Customers want to clamp small weather sensors to the mast of a moored measuring craft, 0.5 kg at 300 mm to either side. Design the arm that carries them.

The mast is a 30 mm square tube that leans 25° forward. The arm goes on its aft face, with two M5 screws into rivet nuts on the mast's middle line. Take the lower one as datum; the other is 18 mm above it. Their heads are 10 mm across and stand 1 mm proud of the mast. A rubber cable outlet begins 59 mm above the datum and must stay free.

The arm must not turn on its screws when a bird lands or a hand knocks it. Gusts reach 30 m/s, 563 Pa, and there is rain and sun all year. It should be light, since it sits high. Each craft has one, and we build 25 a year.

Two screws 18 mm apart are a poor hold against turning, so the arm's shape does that work. It is an angle of 3 mm 5052-H32: a 50 mm face on the mast and a 22 mm flange that points forward along the top. A notch 31 mm wide lets the mast through the flange, with 0.5 mm on each side, so the flange keys on it. The flange also stiffens both arms.

The length of 650 mm leaves 25 mm beyond each sensor. The top edge is 40 mm above the lower screw, clear of the cable outlet.

The weak section is in the middle, where the notch cuts the flange away. Without a lip, only a flat strip 41 mm high with two 5.5 mm holes would be left. Wind on the bar (19 N a side, drag factor 2) and the sensors' weight would bend it with about 3.6 N m, or 80 MPa. Wind on the sensors comes on top: one of 100 x 100 mm, with a drag factor of 1.2, takes 7 N and makes it 5.6 N m, or 125 MPa; 5052-H32 yields at about 160.

The flat strip would be too weak for a hand. It would yield when a sensor is pushed fore or aft with 24 N, and a knock of 100 N makes 30 N m, or 670 MPa. So there is a lip along the lower edge, 120 mm long in the middle and bent 20 mm aft. The face reaches 8 mm lower there, so that the bend clears the screw heads. The same knock then gives about 120 MPa at the lip's edge, with the section's lopsidedness counted in, and the 5.6 N m of wind and weight about 23 MPa. The lip adds 22 g. Its ends are open, so that rain runs out.

It is laser-cut, bent twice and powder-coated against the weather. Hands knock against it, so the free corners are rounded to 5 mm, and the rims are broken by 0.3 mm on both sides before coating, which also helps the powder to hold. Only the notch's corners stay square: they lie against the mast, and the flange keys there.

The model, in FreeCAD:

```python
"""Crossbar. An instrument arm of angle section, notched so that it keys on the mast.

x runs along the arm from the mast's middle, y up the mast from the arm's lower edge, and z forward from its aft face.
The lower screw, the brief's datum, is at y = 10. The lip in the middle lies below y = 0.
The cut rims are broken by 0.3 on both sides before coating."""

import math

import FreeCAD as App
import Part
from FreeCAD import Vector

CLEAR = {3: 3.4, 4: 4.5, 5: 5.5, 6: 6.6, 8: 9, 12: 13}
MAST = 30
CROSSBAR_L = 650
CROSSBAR_H = 50
CROSSBAR_FLANGE = 22
CROSSBAR_T = 3
CROSSBAR_HOLES = (10, 28)
CROSSBAR_R = 5  # of the free corners
LIP_L = 120
LIP_H = 20
LIP_DROP = 8  # keeps the lip's bend clear of the screw heads


def bend_radius(t):
    return t if t < 3 else t + 1


def angle_section(base, rise, t, length):
    """Sheet that lies from 0 to base and is bent up there."""
    r = bend_radius(t)
    x = -length / 2
    cy, cz = base - t - r, t + r  # the bend's centre
    k = math.sqrt(0.5)

    def line(a, b):
        return Part.makeLine(Vector(x, *a), Vector(x, *b))

    def bend(radius):
        return Part.Arc(
            Vector(x, cy, cz - radius),
            Vector(x, cy + k * radius, cz - k * radius),
            Vector(x, cy + radius, cz),
        ).toShape()

    wire = Part.Wire([
        line((0, 0), (cy, 0)),
        bend(r + t),
        line((base, cz), (base, rise)),
        line((base, rise), (base - t, rise)),
        line((base - t, rise), (base - t, cz)),
        bend(r),
        line((cy, t), (0, t)),
        line((0, t), (0, 0)),
    ])
    return Part.Face(wire).extrude(Vector(length, 0, 0))


def pierce(shape, holes, t):
    """Cuts holes (x, y, d) through the sheet that lies on z = 0."""
    return shape.cut([Part.makeCylinder(d / 2, t, Vector(x, y, 0)) for x, y, d in holes])


CROSSBAR_NOTCH = (MAST + 1, CROSSBAR_H - 3 * CROSSBAR_T)

bar = angle_section(CROSSBAR_H, CROSSBAR_FLANGE, CROSSBAR_T, CROSSBAR_L)
# the corners of face and flange at both ends
bar = bar.makeFillet(CROSSBAR_R, [e for e in bar.Edges if abs(e.Length - CROSSBAR_T) < 1e-4])

# A lip, bent aft, stiffens the middle where the notch cuts the flange away
lip = angle_section(LIP_DROP, LIP_H, CROSSBAR_T, LIP_L)
lip = lip.makeFillet(CROSSBAR_R, [
    e for e in lip.Edges
    if abs(e.Length - CROSSBAR_T) < 1e-4 and abs(e.CenterOfMass.z - LIP_H) < 1e-4
])
lip.Placement = App.Placement(Vector(0, 0, CROSSBAR_T), App.Rotation(Vector(1, 0, 0), 180))
bar = bar.fuse(lip).removeSplitter()

notch = Part.makeBox(CROSSBAR_NOTCH[0], CROSSBAR_H, CROSSBAR_FLANGE, Vector(-CROSSBAR_NOTCH[0] / 2, CROSSBAR_NOTCH[1], 0))
bar = bar.cut(notch)
bar = pierce(bar, [(0, y, CLEAR[5]) for y in CROSSBAR_HOLES], CROSSBAR_T)

result = bar.removeSplitter()
Part.show(result)
```
